Background: in a compact gearmotor one intermediate gear has to share the output axle's line. It runs loose on a 2 mm steel pin that itself turns slowly with the axle.

Requirements, with heights along the pin from the case's joint plane:
- Driven 2:1 by a 15-tooth pinion, module 0.5, 20 degrees, shift +0.2, 11.25 mm away, from −3.35 to 0.55 mm.
- Drives, 2:1, a 30-tooth gear of shift −0.2 on that same line, from 3.6 to 4.9 mm.
- Between those two, a 4.4 mm hub turns on that line.
- Crown teeth turn below −2.15 mm and must not be touched.
- Thrust faces at −1.35 and 5.3 mm; 0.15 mm of float at each. The upper one belongs to a toothed wheel, the lower one is the end of a hub, 4.2 mm across.
- Slides onto the pin over a knurl, 2.06 mm across its crests.
- Up to 1,600 rpm; delivers 20 mN m to the next gear when stalled.
- Greased, clean, indoors. 16,000 pieces a year.

Two meshes at different heights call for a wheel low down and a pinion that reaches up. The wheel has 30 teeth from −1.2 to 0.4 mm. Its driver extends 0.15 mm above it, so float costs little face width. It also sits 0.95 mm above the crown teeth, and 0.8 mm when it sinks by its float.

The 15-tooth pinion runs from 0.4 to 4.9 mm. Only its top 1.3 mm meshes, at 20 / 7.5 = 2.7 N, but the teeth run down to the wheel in one profile. Shifts of −0.2 on the wheel and +0.2 on the pinion cancel those of their mates and keep the 11.25 mm centres.

A short 4.4 mm hub ends at 5.15 mm, so a plain ring takes the thrust and the teeth don't rub on the wheel above.

It is moulded in acetal, which runs greased on steel. The bore is 2.1 mm, which passes the knurl with 0.04 mm to spare, and 6.35 mm long, and the gate is sunk in a well clear of the thrust face.

CAD program (CadQuery, mm):

```python
"""Second gear."""

import math
import cadquery as cq

DRAFT = 1
LEAD_IN = 0.3
SLIP = 0.1  # lets a gear or the axle turn
PIN_D = 2
MODULE = 0.5
PRESSURE_ANGLE = 20
BACKLASH = 0.1
PINION_TEETH, WHEEL_TEETH = 15, 30
TOOTH_FORMS = {PINION_TEETH: (0.2, 1.1, 1.35), WHEEL_TEETH: (-0.2, 1.1, 1.35)}
ROOT_ROUND = 0.15  # height of the round between two flanks
GEAR_BORE = PIN_D + SLIP
GEAR_HUB_D = 4.4
END_FLOAT = 0.15
SECOND_Z = (-1.2, 0.4)
THIRD_Z = (3.6, 4.9)
OUTPUT_Z = (5.3, 7.7)
GATE_WELL = (1.8, 0.4)  # keeps a torn gate under the gear's face
GATE_X = 3.5  # outside the thrust faces


def polar(radius, degrees):
    return radius * math.cos(math.radians(degrees)), radius * math.sin(math.radians(degrees))


def toothed(teeth, low, high):
    """An involute spur gear with round roots and a tooth on +x."""
    (shift, addendum, dedendum), angle = TOOTH_FORMS[teeth], math.radians(PRESSURE_ANGLE)
    pitch = MODULE * teeth / 2
    base, root, tip = pitch * math.cos(angle), pitch + MODULE * (shift - dedendum), pitch + MODULE * (shift + addendum)
    thickness = MODULE * (math.pi / 2 + 2 * shift * math.tan(angle)) - (BACKLASH if shift < 0 else 0)

    def half_tooth(r):
        roll = math.acos(min(base / r, 1))
        return math.degrees(thickness / 2 / pitch + math.tan(angle) - angle - math.tan(roll) + roll)

    start, step = max(base, root + ROOT_ROUND), 360 / teeth
    middle = (2 * start + tip) / 3
    outline = cq.Workplane("XY", origin=(0, 0, low)).moveTo(*polar(start, -half_tooth(start)))
    for k in range(teeth):
        mid = k * step
        outline = (
            outline
            .threePointArc(polar(middle, mid - half_tooth(middle)), polar(tip, mid - half_tooth(tip)))
            .threePointArc(polar(tip, mid), polar(tip, mid + half_tooth(tip)))
            .threePointArc(polar(middle, mid + half_tooth(middle)), polar(start, mid + half_tooth(start)))
            .threePointArc(polar(root, mid + step / 2), polar(start, mid + step - half_tooth(start)))
        )
    return outline.close().extrude(high - low)


low, top = SECOND_Z[0], OUTPUT_Z[0] - END_FLOAT

# The dimple round the pin gate
gate_well = (
    cq.Workplane("XY", origin=(GATE_X, 0, low))
    .circle(GATE_WELL[0] / 2)
    .extrude(GATE_WELL[1], taper=20 * DRAFT)
)

hub = cq.Workplane("XY", origin=(0, 0, THIRD_Z[1])).circle(GEAR_HUB_D / 2).extrude(top - THIRD_Z[1])

result = (
    toothed(WHEEL_TEETH, *SECOND_Z)
    .union(toothed(PINION_TEETH, SECOND_Z[1], THIRD_Z[1]))
    .union(hub)
    .faces(">Z")
    .workplane(origin=(0, 0, top))
    .hole(GEAR_BORE)
    .faces("<Z")
    .edges(cq.selectors.NearestToPointSelector((0, 0, low)))
    .chamfer(LEAD_IN)
    .cut(gate_well)
)
```
